Outlet pressure in a water reducing valve acts on a flexible wall that lifts the valve's stem against a spring. Design that wall. The datum is the underside of the ring that clamps its rim.
- Rim: clamped on a land 0.9 mm below the datum, 40.4 to 43 mm across. Outside the land is a groove out to 46.7 mm, with its floor 2.0 mm below the datum. The rim must seal and must not pull out.
- Centre: clamped on a 10 mm collar between a 22 mm washer and a 32 mm plate, 0.9 mm apart. The middle of this gap is 2.35 mm below the datum with the valve open, and rises 3.6 mm. The plate's underside is flat to 24 mm across, then curves up, by 1.1 mm at its edge.
- The clamping ring's bore is 41 mm.
- Effective area: about 1050 mm².
- Pressure: 5.2 bar in use, 27.6 bar in a fault.
- Drinking water to 70 °C underneath, air and a spring above.
- 60,000 a year.

EPDM suits hot drinking water, but alone it would blow out through the gap between plate and ring. The gap is 4.5 mm, so 27.6 bar pulls the wall with about 2.76 × 2.25 = 6 N per mm. A 0.3 mm polyester cloth on the dry side takes this. The rubber is compression moulded under it and is 0.8 mm thick.

Travel comes from a moulded fold, not from stretch. Its bends have a 1.5 mm radius on the middle line and its crest lies at 36.5 mm diameter, which gives 1046 mm². The centre is moulded 1.9 mm below the rim and ends 1.7 mm above it, so the fold works about evenly both ways.

At 1.1 mm in all, the wall is squeezed 0.2 mm in both clamps. A bead at the edge makes the rim 2.5 mm tall. The groove presses it by 0.5 mm, a fifth, and anchors it. The cloth turns down round the bead's outside, so the rubber stops at 45 mm.

The part in CadQuery (millimetres):

```python
"""Diaphragm: the rubber, without its cloth. z points up; the datum, the clamping ring's underside, is at z = 27.7 (SLIP_Z)."""

import math

import cadquery as cq

SQUEEZE = 0.2
BEAD_SQUEEZE = 0.5
FRAME_TOP_Z = 26.8
HUB_TOP_Z = 23
REBATE_Z = 25.7
DIAPHRAGM_D, DIAPHRAGM_T, PLY_T, BEAD_W = 45.6, 1.1, 0.3, 0.9  # the thickness includes the fabric ply on the dry side
FOLD_INNER_D, FOLD_D, FOLD_OUTER_D, FOLD_RISE, FOLD_R = 32.5, 35, 40.4, 3.25, 1.5  # corners of the fold's middle line; it works on 36.5
SUPPORT_T = 1.9
COLLAR_D = 10
SLIP_Z = FRAME_TOP_Z + DIAPHRAGM_T - SQUEEZE
SUPPORT_TOP_Z = HUB_TOP_Z + SUPPORT_T
PLATE_Z = SUPPORT_TOP_Z + DIAPHRAGM_T - SQUEEZE


def outline(*corners):
    """A closed sketch through corners (u, v) or (u, v, radius)."""
    points = [c[:2] for c in corners]
    sketch = cq.Sketch().polygon(points + points[:1])
    for u, v, radius in (c for c in corners if len(c) == 3):
        sketch = sketch.vertices(cq.selectors.NearestToPointSelector((u, v, 0))).fillet(radius).reset()
    return sketch


def revolved(*corners):
    """The solid of a half section in the XZ plane."""
    return cq.Workplane("XZ").placeSketch(outline(*corners)).revolve(360, (0, 0, 0), (0, 1, 0))


def parallel(middle, offset, radius):
    """Corners of the line at a distance above a middle line of (r, z) with level ends and rounded bends."""
    angles = [math.atan2(z1 - z0, r1 - r0) for (r0, z0), (r1, z1) in zip(middle, middle[1:])]
    corners = [(middle[0][0], middle[0][1] + offset)]
    for (r, z), a, b in zip(middle[1:-1], angles, angles[1:]):
        mitre = offset / math.cos((b - a) / 2)
        bend = radius - offset if b > a else radius + offset
        corners.append((r - mitre * math.sin((a + b) / 2), z + mitre * math.cos((a + b) / 2), bend))
    corners.append((middle[-1][0], middle[-1][1] + offset))
    return corners


CENTRE_Z, RIM_Z = (SUPPORT_TOP_Z + PLATE_Z) / 2, (FRAME_TOP_Z + SLIP_Z) / 2
edge, crest_z = DIAPHRAGM_D / 2 - PLY_T, REBATE_Z - BEAD_SQUEEZE + SQUEEZE / 2
DIAPHRAGM_LINE = [(COLLAR_D / 2, CENTRE_Z), (FOLD_INNER_D / 2, CENTRE_Z), (FOLD_D / 2, RIM_Z + FOLD_RISE), (FOLD_OUTER_D / 2, RIM_Z), (edge, RIM_Z)]

# The fabric ply takes the upper skin and the outer edge.
wet_side = parallel(DIAPHRAGM_LINE, -DIAPHRAGM_T / 2, FOLD_R)
ply_side = parallel(DIAPHRAGM_LINE, DIAPHRAGM_T / 2 - PLY_T, FOLD_R)
bead = [(edge - BEAD_W, RIM_Z - DIAPHRAGM_T / 2), (edge - BEAD_W, crest_z, 0.3), (edge, crest_z, 0.3)]  # bead: it seals and anchors the rim

result = revolved(*wet_side[:-1], *bead, *reversed(ply_side))
```
